A dead farm carrier of 1,005 kg laden is towed by a shackle at the middle of its bed's front, and this part takes the shackle's pin, up to 20 mm thick and lying crosswise. It joins two steel tubes whose front faces are flush: a lower one 25 mm high and, directly on it, one 50 mm high, both running across the carrier with 1.5 mm walls. The pull is 6.6 kN forward, twice what a 15° bank asks with rolling drag of 8% of the weight, and up to 10° to either side; 300 are needed a year, for use in mud and rain.

The pull should reach both tubes, not one thin wall. I make the eye an upright plate with a base 75 mm long, the full height of the two faces, and weld it to both. It is laser-cut from 8 mm S355 and coated with the bed.

The hole is 22 mm, for a 20 mm pin, and its centre stands 28 mm off the tubes. That leaves 17 mm between hole and tube. The outer end is a 24 mm radius about the hole, so 13 mm of metal surrounds the pin. Across the hole, 26 x 8 mm carries 6.6 kN at 32 MPa.

At 10° the sideways part is 1.15 kN. On a 28 mm lever it bends the base by 32 N m, about 40 MPa over 75 x 8 mm. A shorter reach makes that moment smaller, but the thickest pin needs this one. A usual shackle with a 20 mm pin has eyes about 40 mm across, whose outer faces lie some 30 mm to either side of the plate's middle. At a reach of 20 mm they clear the tubes by 1 mm straight ahead, but at 10° one strikes the thin wall by about 5 mm and pries on the eye; 28 mm leaves about 3 mm there. The sides widen straight from the round end to the base, so no corner needs a separate gusset.

The part in OpenSCAD (millimetres):

```openscad
// Tow eye. Stands on the front faces of the cross member and the rail above it.
// The hole's centre is the origin; x runs up the carrier, y back toward the tubes, z across.

$fn = 96;
eps = 0.01;

// frame tube
WIDE = 50;
NARROW = 25;

AXLE_PLATE_T = 8;

radius = 24;  // end radius
reach = 28;   // keeps a shackle's eyes off the tubes at 10 degrees
hole = 22;

// A plate with a round end about a hole; side: its right edge, toward +y.
module lug(radius, hole, thick, side) {
    right = concat([[radius, 0]], side);
    left = [for (i = [len(right) - 1 : -1 : 0]) [-right[i][0], right[i][1]]];

    difference() {
        linear_extrude(thick)
            union() {
                circle(radius);
                polygon(concat(right, left));
            }
        translate([0, 0, -eps])
            cylinder(d = hole, h = thick + 2 * eps);
    }
}

lug(radius, hole, AXLE_PLATE_T, [[(WIDE + NARROW) / 2, reach]]);
```
